The deck is the fixed spine across the top of a pool cleaning robot, between two lids. Datum: pool floor under the robot's centre; x along the axles, z up, mm.

- Handle: a 15 mm pin each side on the axis y 0, z 219; handle feet start at x ±177. Lifting puts 100 N on each pin.
- Lids: start at y ±41; 3 x 24 mm hinge pins along x at x ±50, y ±50, z 237.5; open 110°. The top runs flush with them: z 247 at the centre, radius 405 fore and aft, 1,400 sideways.
- Tub: four 8 mm bosses at x ±189, y ±36, tops at z 196.1, piloted for 4.2 mm screws. Its rim meets the deck's lower edge at x ±207, z 177, and rises fore and aft at radius 1,200.
- Bumpers, fixed to the lids: their slanted ends meet the deck's sides from y ±105 at z 182 to y ±94 at z 208.
- Outlet cover: 2.3 mm thick, lies flush, with a 74 mm skirt at the centre and a screw at x -70. A 24 mm cable sleeve passes at x 77.
- Motor block below: four rests at x ±51, y ±46.5, z 215.4.
- Blocked filters can draw the top down with 7 kPa.
- Sun and chlorine; 10,000 a year.

The deck combines bearings, hinges and a visible skin in one piece, so I mould it in ASA, which stands sun, with 2.4 mm walls.

Suction bends the spine. A rib about 2 mm thick and 20 mm deep runs along each long edge, down to 22 mm below the top. The four hinge hooks, 6 mm wide, end 0.3 mm above the motor block's rests, so the spine lands there before it sags far. Short ribs tie opposite hooks together.

Each pivot is a 15.4 mm bore in a 21 mm boss, about 10 mm long. 100 N / (15 x 10 mm) is 0.7 MPa, which is low for a plain bearing. Pivot and hinge bores all run along x, so slides from both sides form them.

The lift passes to the tub through four screws, 50 N each, with their heads sunk in wells. A recess 2.45 mm deep takes the outlet cover, with holes of 74.8 mm for its skirt and 23.6 mm for the cable sleeve.

The model, in FreeCAD:

```python
"""Deck."""

import FreeCAD as App
import Part
from FreeCAD import Vector
from math import radians, sqrt, tan

WALL = 2.4
THIN = 2.0
DRAFT = 0.7
UP = Vector(0, 0, 1)
DOWN = Vector(0, 0, -1)
RIGHT = Vector(1, 0, 0)
MEDIUM = (3.5, 9.5, 2.8, 3.9, 7.4)
LARGE = (4.2, 13, 3.4, 4.6, 8.4)
THREAD, LENGTH, PILOT, CLEAR, BOSS = range(5)
BRIM_X, BRIM_Y, BRIM_CORNER = 207, 184, (192, 165.5)
SEAM_Z = 177
LEDGE_Z = 202.5
SEAM_SAG_R, LEDGE_SAG_R = 1200, 1100
BRIM_LEAN, BRIM_EDGE_R, BUMPER_W = 8, 9, 18
BUMPER_END = ((105, 182), (94, 208))
HALF_DEPTH = 112  # just beyond the ends of the bumpers
DECK_SCREW, DECK_WELL_D, DECK_WELL_Z = (189, 36), 9.4, 198.5
CROWN_Z, CROWN_RX, CROWN_RY = 247, 1400, 405
DOME_X, DOME_CORNER, DOME_EDGE_R, DOME_FOOT_R = 171, (157, 180), 5, 3
SPINE_Y, LID_NOTCH = 40.6, (200, 68)
SPINE_RIB_H = 22
OUTLET_X, OUTLET_SCREW_X, OUTLET_TAB_R, OUTLET_WELL_Z = 68, -70, 10, 241.5
SKIRT_R = (35.2, 37)
CABLE_X = 77
RELIEF_STEP_R = 15.5
RELIEF_NECK_R = 12
HINGE_X = 50
HINGE_Y = -50
HINGE_Z = 237.5
HINGE_EAR_W = 6
HINGE_EAR_R = 3.2
PIN_D = 3
HINGE_HOOK = 10.3
HINGE_HOOK_T = 11.5
HINGE_NECK = 13
PIVOT_Z = 219
FOOT_X = (177, 204)
PIVOT_D = 15
PIVOT_BOSS_D = 21
PIVOT_FLANGE_X = 163.8


def slope(angle):
    return tan(radians(angle))


def half_turn(shape):
    return shape.rotated(Vector(0, 0, 0), UP, 180)


def both_ways(shapes):
    return [*shapes, *(half_turn(shape) for shape in shapes)]


def peg(at, way, d, length, taper=DRAFT):
    """A round boss or hole that starts at diameter d and narrows by its draft."""
    if taper:
        return Part.makeCone(d / 2, d / 2 - length * slope(taper), length, Vector(*at), way)
    return Part.makeCylinder(d / 2, length, Vector(*at), way)


def outline_face(points):
    return Part.Face(Part.makePolygon([*points, points[0]]))


def raised(points, z, length, taper=DRAFT):
    """A convex outline extruded from a level, up or down, narrowing by its draft."""
    inset = abs(length) * slope(taper)
    start = [Vector(x, y, z) for x, y in points]
    end = []
    for k, spot in enumerate(start):
        before = (start[k - 1] - spot).normalize()
        after = (start[(k + 1) % len(start)] - spot).normalize()
        end.append(spot + (before + after) * (inset / before.cross(after).Length) + Vector(0, 0, length))
    walls = [outline_face([start[k - 1], start[k], end[k], end[k - 1]]) for k in range(len(start))]
    return Part.Solid(Part.Shell([outline_face(start), outline_face(end), *walls]))


def oblong(at, size):
    (x, y), (a, b) = at, (size[0] / 2, size[1] / 2)
    return [(x - a, y - b), (x + a, y - b), (x + a, y + b), (x - a, y + b)]


def corners(x, y):
    return [(i * x, j * y) for i in (-1, 1) for j in (-1, 1)]


def bowed(side, corner, inset, z0, z1, taper):
    """A block with bowed sides, inset so far at z0, that narrows toward z1."""
    x, y = corner
    side_r = (y ** 2 + (side - x) ** 2) / (2 * (side - x))
    height = z1 - z0
    centre = Vector(side - side_r, 0, z0)
    cone = Part.makeCone(side_r - inset, side_r - inset - height * slope(taper), height, centre)
    cone = cone.rotated(centre, UP, 180)  # keeps the cone's seam off the part
    block = Part.makeBox(600, 2 * HALF_DEPTH, height, Vector(-300, -HALF_DEPTH, z0))
    return block.common(cone).common(half_turn(cone))


def brim_plan(inset, z0, z1, taper, ref_z, longer=0):
    """The brim's outline, inset so far at ref_z, drawn up from z0 to z1."""
    return bowed(BRIM_X, (BRIM_CORNER[0], BRIM_CORNER[1] + longer), inset - (ref_z - z0) * slope(taper), z0, z1, taper)


def sag(z, y, radius):
    return z + radius - sqrt(radius ** 2 - y ** 2)


def above(z, radius):
    """All that lies above a level which sags to z at y = 0."""
    return Part.makeCylinder(radius, 600, Vector(-300, 0, z + radius), RIGHT)


def crown(inset):
    """All that lies under the doubly curved top of the deck."""
    reach = 215

    def fall(k, radius):
        return (1 if k else -1) * reach ** 2 / (2 * (radius - inset))

    surface = Part.BezierSurface()
    surface.increase(2, 2)
    for i in (-1, 0, 1):
        for j in (-1, 0, 1):
            surface.setPole(i + 2, j + 2, Vector(i * reach, j * reach, CROWN_Z - inset - fall(i, CROWN_RX) - fall(j, CROWN_RY)))
    return surface.toShape().extrude(Vector(0, 0, -150))


def side_edges(shape, z):
    """The edges that run along the two sides, above z."""
    return [e for e in shape.Edges if abs(e.CenterOfMass.y) < 1 and abs(e.CenterOfMass.x) > 100 and e.CenterOfMass.z > z]


def top_form(inset):
    """Brim and dome of the deck as one."""
    foot = SEAM_Z - 20
    dome = bowed(DOME_X, DOME_CORNER, inset - (LEDGE_Z - foot) * slope(BRIM_LEAN), foot, CROWN_Z + 5, BRIM_LEAN)
    dome = dome.common(crown(inset))
    dome = dome.makeFillet(DOME_EDGE_R - inset, side_edges(dome, LEDGE_Z))

    form = brim_plan(inset, foot, CROWN_Z, BRIM_LEAN, SEAM_Z, longer=sag(0, BRIM_Y, SEAM_SAG_R) * slope(BRIM_LEAN))
    form = form.cut(above(LEDGE_Z - inset, LEDGE_SAG_R))
    form = form.makeFillet(BRIM_EDGE_R - inset, side_edges(form, SEAM_Z))

    form = form.fuse(dome).removeSplitter()
    creases = [e for e in side_edges(form, SEAM_Z)
               if abs(abs(e.CenterOfMass.x) - DOME_X) < 10 and abs(e.CenterOfMass.z - LEDGE_Z) < 10]
    return form.makeFillet(DOME_FOOT_R + inset, creases)


def lid_room():
    """The front lid's place in the deck; the seam round it opens downward by the draft of both pieces."""
    taper = 0.55
    half = [(DOME_X, -SPINE_Y), (LID_NOTCH[0], -LID_NOTCH[1]), (LID_NOTCH[0], -BRIM_Y - 10)]
    outline = [*half, *((-x, y) for x, y in reversed(half))]
    room = raised(outline, CROWN_Z + 1, SEAM_Z - CROWN_Z, -taper)
    return room.common(brim_plan(BUMPER_W, SEAM_Z, CROWN_Z + 2, taper, LEDGE_Z + 10))


def bumper_room():
    """All that lies in front of the slanted ends of the front bumper."""
    (y0, z0), (y1, z1) = BUMPER_END

    def at(z):
        return Vector(-300, -y0 + (y0 - y1) * (z - z0) / (z1 - z0), z)

    outline = [at(SEAM_Z - 15), at(CROWN_Z + 3), Vector(-300, -300, CROWN_Z + 3), Vector(-300, -300, SEAM_Z - 15)]
    return outline_face(outline).extrude(Vector(600, 0, 0))


def top_shell():
    return top_form(0).common(above(SEAM_Z, SEAM_SAG_R)).cut(top_form(WALL))


def layer(plan, top, bottom):
    """What lies within plan between two depths under the crown."""
    sheet = plan if top is None else plan.common(crown(top))
    return sheet.cut(crown(bottom))


def outlet_plan(grow, half_width):
    z, height = LEDGE_Z - 20, CROWN_Z - LEDGE_Z + 30
    x = OUTLET_X + grow
    plan = Part.makeBox(2 * x, 2 * half_width, height, Vector(-x, -half_width, z))
    tab = Part.makeCylinder(OUTLET_TAB_R + grow, height, Vector(OUTLET_SCREW_X, 0, z))
    relief = half_turn(Part.makeCylinder(RELIEF_STEP_R + grow, height, Vector(-CABLE_X, 0, z)))
    return plan.fuse([tab, relief]).removeSplitter()


def hinge_ear(x):
    """A hook that reaches from the spine under the lid's rear rail; the rail lands on its neck when the lid is open."""
    r, reach, keel = HINGE_EAR_R, -HINGE_Y - SPINE_Y, -HINGE_HOOK - HINGE_HOOK_T
    points = [(-r + 0.7, 1.9), (-HINGE_NECK, 1.5 - HINGE_HOOK), (0.3 - HINGE_NECK, -HINGE_HOOK - 4), (-5, keel), (reach + 3, keel),
              (reach + 10, -HINGE_HOOK - 4), (reach + 10.3, 3.5), (reach + 1, 3.5), (reach + 1, -3), (reach - 0.3, -3),
              (reach - 0.4, -HINGE_HOOK), (-1.7, -HINGE_HOOK), (0.2, 0)]
    centre = Vector(x - HINGE_EAR_W, HINGE_Y, HINGE_Z)
    hook = outline_face([centre + Vector(0, a, b) for a, b in points]).extrude(Vector(2 * HINGE_EAR_W, 0, 0))
    eye = Part.makeCylinder(r, 2 * HINGE_EAR_W, centre, RIGHT).rotated(centre, RIGHT, 135)  # seam inside the neck
    ear = hook.fuse(eye).removeSplitter()
    return ear.common(raised(oblong((x, HINGE_Y), (HINGE_EAR_W, 50)), HINGE_Z + 6, keel - 7, 0.6))


def hinge_hole(x):
    return peg((x - HINGE_EAR_W, HINGE_Y, HINGE_Z), RIGHT, PIN_D, 2 * HINGE_EAR_W, 0)


def pivot_hole():
    return peg((PIVOT_FLANGE_X - 1, 0, PIVOT_Z), RIGHT, PIVOT_D + 0.4, 20, 0)


pocket_z = OUTLET_WELL_Z - THIN
deck = top_shell()
rib_room = top_form(WALL / 2)
spine_ribs = [layer(raised(oblong((0, way * (SPINE_Y + 1)), (2 * DOME_X, 6)), CROWN_Z - 40, 40, -DRAFT), WALL - 0.2, SPINE_RIB_H).common(rib_room)
              for way in (-1, 1)]
deck = deck.fuse(spine_ribs)
deck = deck.fuse(layer(outlet_plan(WALL, SPINE_Y + 1), WALL / 2, 2 * WALL - 0.2))
deck = deck.fuse([
    peg((OUTLET_SCREW_X, 0, CROWN_Z - 4.5), DOWN, 17, CROWN_Z - 4.5 - pocket_z + THIN),
    peg((OUTLET_SCREW_X, 0, pocket_z - 1), DOWN, MEDIUM[BOSS], 9),
])
for room in both_ways([lid_room(), bumper_room()]):
    deck = deck.cut(room)
deck = deck.cut(layer(outlet_plan(0.2, SPINE_Y + 5), None, WALL + 0.05))
deck = deck.cut([
    peg((0, 0, CROWN_Z - 20), UP, 2 * SKIRT_R[1] + 0.8, 25, 0),
    peg((CABLE_X, 0, CROWN_Z - 20), UP, 2 * RELIEF_NECK_R - 0.4, 25, 0),
    peg((OUTLET_SCREW_X, 0, pocket_z), UP, 13, 10, -DRAFT),
    peg((OUTLET_SCREW_X, 0, pocket_z + 1), DOWN, MEDIUM[PILOT], 9.5, 0.5),
])
deck = deck.fuse([layer(raised(oblong((x, 0), (WALL, 2 * SPINE_Y - 10)), CROWN_Z - 20, 20, -DRAFT), 2 * WALL - 0.6, 2 * WALL + HINGE_HOOK_T)
                  for x in (-HINGE_X, HINGE_X)])  # ribs tie the two lids' hooks
pivot_boss = peg((DOME_X - 4.5, 0, PIVOT_Z), RIGHT, PIVOT_BOSS_D, FOOT_X[0] - DOME_X + 4)
deck = deck.fuse(both_ways([hinge_ear(-HINGE_X), hinge_ear(HINGE_X), pivot_boss]))
deck = deck.cut(both_ways([pivot_hole(), hinge_hole(-HINGE_X), hinge_hole(HINGE_X)]))
seat = DECK_WELL_Z - WALL
deck = deck.fuse([peg((x, y, LEDGE_Z - 0.6), DOWN, DECK_WELL_D + 2 * THIN, LEDGE_Z - seat + 1) for x, y in corners(*DECK_SCREW)])
for x, y in corners(*DECK_SCREW):
    deck = deck.cut([
        peg((x, y, DECK_WELL_Z), UP, DECK_WELL_D, 10, -DRAFT),
        peg((x, y, seat), DOWN, LARGE[BOSS], 3, -8),
        peg((x, y, seat - 1), UP, LARGE[CLEAR], WALL + 2, 0),
    ])

result = deck.removeSplitter()
Part.show(result)
```
